- Pivot in the linkage of a hand pump. Each pump has two: one joins the handle's socket to the plunger, the other joins it to a link.
- The socket has two cheeks, each 3 mm thick, 6.5 mm apart and 12.5 mm over their outsides. A 6 mm thick tongue or link sits between them. All holes are 6 mm.
- Worst load: 6.2 kN from the middle part, shared by the cheeks, at every pump stroke. The plunger's joint turns by up to 49°, the link's by 58°.
- Beside the cheeks, anything on the pin must stay within 7.5 mm of its axis, because the pump's barrel lies just below.
- It must not work its way out, but has to come out for service.
- Oily, damp surroundings, with oil added monthly.
- 6,000 a year.

Bending decides the material. The load sits on 6 mm in the middle and the cheeks carry it 4.75 mm either side of centre, so the pin sees 3.1 kN x 3.25 mm = 10 N m. On a 5.9 mm pin that is 10 N m / 20.2 mm³ = 500 MPa, more than plain structural steel stands. Shear is only 3.1 kN / 27.3 mm² = 113 MPa. I use 42CrMo4, turned, quenched and tempered, then ground for the pivot.

The shank is 0.1 mm under the hole, so it turns freely and pushes in by hand. One end has a domed head, 10 mm across and 3 mm high, which can't pass the hole and stays clear of the barrel. The other has a 4 mm groove for a standard DIN 6799 clip, which comes off with a screwdriver.

The groove begins 12.9 mm from the head. That leaves 0.4 mm of end play over the cheeks, so the clip snaps in without force. The groove lies outside the cheeks, where the pin carries no bending.

The part in build123d (millimetres):

```python
"""Socket pin."""

from build123d import *

LEAD_IN = 0.5
PIVOT_D = 6
PIVOT_PLAY = 0.1
PIN_HEAD_OVER, PIN_HEAD_RIM, PIN_HEAD_H = 4, 1, 3
PIN_TAIL, PIN_END_PLAY, CLIP_PLAY = 2, 0.4, 0.05
LINK_T = 6
LINK_PLAY = 0.25
SOCKET_T = 3
CHEEK_X = LINK_T / 2 + LINK_PLAY + SOCKET_T
SOCKET_GRIP = 2 * CHEEK_X + PIN_END_PLAY
SOCKET_CLIP = (4, 9, 0.7)
HANGING = (Align.CENTER, Align.CENTER, Align.MAX)


def make_ring(bore, outside, t):
    """A washer, gasket, groove or tube, standing on z = 0."""
    with BuildPart() as ring:
        with BuildSketch():
            Circle(outside / 2)
            Circle(bore / 2, mode=Mode.SUBTRACT)
        extrude(amount=t)
    return ring.part


d = PIVOT_D
grip = SOCKET_GRIP
clip = SOCKET_CLIP

groove, _, clip_t = clip
rim = (d + PIN_HEAD_OVER) / 2
with BuildPart() as pin:
    Cylinder((d - PIVOT_PLAY) / 2, grip + clip_t + PIN_TAIL, align=HANGING)
    chamfer(pin.edges().sort_by(Axis.Z)[0], LEAD_IN)
    with Locations((0, 0, -grip - clip_t - CLIP_PLAY)):
        add(make_ring(groove, d, clip_t + CLIP_PLAY), mode=Mode.SUBTRACT)
    with BuildSketch(Plane.XZ):
        with BuildLine():
            TangentArc((0, PIN_HEAD_H), (rim, PIN_HEAD_RIM), tangent=(1, 0))
            Polyline((rim, PIN_HEAD_RIM), (rim, 0), (0, 0), (0, PIN_HEAD_H))
        make_face()
    revolve(axis=Axis.Z)

result = pin.part
```
